Hold a 1.8 kg battery pack down on the floor plate of a mobile robot, also when somebody carries the robot on its side or upside down, so 18 N in any direction. The pack is 115 mm long, 100 wide and 80 high, and its leads leave one long side, 36 mm from the middle. The plate has M4 threads 15 mm before and behind the pack's middle and 64.5 mm to each side of it. A foam pad of 44 x 80 x 10 mm goes on top of the pack, the cover leaves 98 mm above the plate, and the pack must come out with a screwdriver; 2,500 are made a year.

Friction under a plain band would be all that stops the pack from sliding lengthwise. So the strap is a cross: a 50 mm wide hat over the pack, and a 24 mm lip that folds down at each end and covers the top 17 mm of the pack's end faces. All four sides are then held, with 0.5 mm play.

It is one piece of 2.5 mm galvanised sheet, laser-cut and bent, with no weld. The inside height is 86.8 mm, so the 10 mm pad is squeezed to 6.8. That takes up the pack's tolerance and keeps it from rattling. Overall it stands 89.3 mm high, under the 98 allowed.

The band ends 25 mm from the middle, clear of the leads at 36. Feet that reach 17.5 mm beyond the legs carry four 5 mm holes, and every screw is reached from above.

CAD program (build123d, mm):

```python
"""Battery strap."""

from build123d import *

BATTERY = (115, 100, 80)
STRAP_T, STRAP_W, STRAP_FOOT, STRAP_LIP, STRAP_LIP_W, STRAP_PLAY, STRAP_SCREW_PITCH = 2.5, 50, 20, 24, 24, 0.5, 30
PAD_SQUEEZED = 6.8
CORNERS = [(1, 1), (1, -1), (-1, 1), (-1, -1)]


def grid(across, along, x=0, y=0):
    return [(x + i * across / 2, y + j * along / 2) for i, j in CORNERS]


def folded(line, t, r):
    """The section of a sheet that is bent square at each corner of its middle line."""
    points = [Vector(*p) for p in line]
    ways = [(b - a).normalized() for a, b in zip(points, points[1:])]
    normals = [Vector(-w.Y, w.X) * (t / 2) for w in ways]
    shifts = [normals[0], *(a + b for a, b in zip(normals, normals[1:])), normals[-1]]
    with BuildSketch(mode=Mode.PRIVATE) as section:
        Polygon(*(p + s for p, s in zip(points, shifts)), *(p - s for p, s in zip(points[::-1], shifts[::-1])), align=None)
        for p, s, a, b in zip(points[1:], shifts[1:], ways, ways[1:]):
            inward = s * a.cross(b).Z
            fillet(section.vertices().sort_by_distance(p - inward)[0], r + t)
            fillet(section.vertices().sort_by_distance(p + inward)[0], r)
    return section.sketch


def hat(half, high, foot, t):
    """The middle line of a hat section: half its width and its height inside."""
    y, z = half + t / 2, high + t / 2
    return [(-half - foot, t / 2), (-y, t / 2), (-y, z), (y, z), (y, t / 2), (half + foot, t / 2)]


STRAP_HALF = BATTERY[1] / 2 + STRAP_PLAY
STRAP_HOLES = (STRAP_SCREW_PITCH, 2 * (STRAP_HALF + STRAP_FOOT - 6))

high, x = BATTERY[2] + PAD_SQUEEZED, BATTERY[0] / 2 + STRAP_PLAY + STRAP_T / 2
top = high + STRAP_T / 2
with BuildPart() as strap:
    extrude(Plane.YZ * folded(hat(STRAP_HALF, high, STRAP_FOOT, STRAP_T), STRAP_T, STRAP_T), STRAP_W / 2, both=True)
    extrude(Plane.XZ * folded([(-x, high - STRAP_LIP), (-x, top), (x, top), (x, high - STRAP_LIP)], STRAP_T, STRAP_T), STRAP_LIP_W / 2, both=True)
    with Locations(grid(*STRAP_HOLES)):
        Hole(2.5)

result = strap.part
```
